In a 96-channel pipetting head, one plate moves 96 pistons, and their heads must not lift out of it. The heads are 8 mm across and 3 mm thick, stand in 12 × 8 rows at 9 mm, and lie flush with the plate's top in a shallow pocket of 109 × 73 mm. The plate has M3 threads at x = -54, 0 and 54, y = ±41 from the middle. In the middle a spacer of 26 mm, with a 10 mm bore, stands on top, and its four M3 screws pass down on a radius of 9 mm into threads in the pocket's floor. On the downstroke the seals push the pistons up with about 160 N in all. Lost motion here is lost volume; 150 heads are built a year.

Every hundredth of a millimetre that the pistons' heads can lift is an error in volume, so the lid must be stiff yet thin. I take 3 mm stainless sheet, laser-cut flat, with no bends.

Counted as a strip of 82 mm between the two rows of screws, with 160 N spread over it, it bows by about 0.02 mm in a stroke of many millimetres. Aluminium of that thickness would bow nearly three times as much. The spacer's screws in the middle hold it down further.

The outline of 124 × 92 mm covers the pocket and leaves 5 mm of metal from the edge screws' middles to the long sides. The centre has a 10 mm hole that continues the spacer's bore, with four 3.4 mm holes round it. Elsewhere the sheet stays plain: the heads can shift sideways under it, and the seals centre them. For the twelve heads in the middle this depends on the plate: the spacer's screws pull the sheet toward the pocket's floor, 3 mm below, and with only those heads between they would pin them. So I ask the plate's designer for a land of 4.5 mm round each of these four threads, left standing flush with the plate's top. It clears the heads by 0.1 mm, and with the screws at 0.6 N m, about 1 kN each, it bears some 150 MPa under the rim of the sheet's 3.4 mm hole. Until the plate has these lands, the twelve heads stay pinned. The model below draws only the sheet.

CAD program (FreeCAD, mm):

```python
"""Piston keeper. Shuts the pistons' heads in; sideways they float, and the seals centre them.
x and y count from the plate's middle, z from the machine's bench: the sheet's underside, on the plate's top, is at 482."""

import math
import FreeCAD as App
import Part
from FreeCAD import Vector

Z = Vector(0, 0, 1)
CLEAR = {2.5: 2.9, 3: 3.4, 4: 4.5, 5: 5.5, 6: 6.6, 8: 9}  # ISO 273 medium


def grid(xs, ys, zs):
    many = lambda v: v if isinstance(v, (list, tuple, range)) else [v]
    return [(x, y, z) for x in many(xs) for y in many(ys) for z in many(zs)]


def pair(middle, half):
    return (middle - half, middle + half)


def ring(radius, count, first=0):
    return [(radius * math.cos(a), radius * math.sin(a)) for a in (math.radians(first + 360 * k / count) for k in range(count))]


GAUGE_11 = 3.04
WELL_PITCH = 9  # ANSI/SLAS 4
PISTON_PLATE_ZS = (470, 482)
KEEPER_TOP = PISTON_PLATE_ZS[1] + GAUGE_11
PAD_HALF = (62, 46)
NUT_SPACER = (26, 10)
PLUNGER_NUT_SCREWS = [(u, v, KEEPER_TOP) for u, v in ring(WELL_PITCH, 4)]
KEEPER_SCREWS = grid((-54, 0, 54), pair(0, 41), KEEPER_TOP)


def slab(xs, ys, zs, r):
    """A block between the given faces, its edges along z rounded to r."""
    low, high = zip(*(sorted(v) for v in (xs, ys, zs)))
    block = Part.makeBox(*(b - a for a, b in zip(low, high)), Vector(*low))
    upright = [e for e in block.Edges if e.BoundBox.XLength < 0.01 and e.BoundBox.YLength < 0.01]
    return block.makeFillet(r, upright)


def rods(points, way, d, length):
    return [Part.makeCylinder(d / 2, length, Vector(*p), way) for p in points]


plate = slab(pair(0, PAD_HALF[0]), pair(0, PAD_HALF[1]), (PISTON_PLATE_ZS[1], KEEPER_TOP), r=3)
holes = rods([(0, 0, KEEPER_TOP)], -Z, NUT_SPACER[1], GAUGE_11)
holes += rods(PLUNGER_NUT_SCREWS, -Z, CLEAR[3], GAUGE_11)  # each needs a land of 4.5 under it, in the plate
holes += rods(KEEPER_SCREWS, -Z, CLEAR[3], GAUGE_11)

result = plate.cut(holes)
Part.show(result)
```
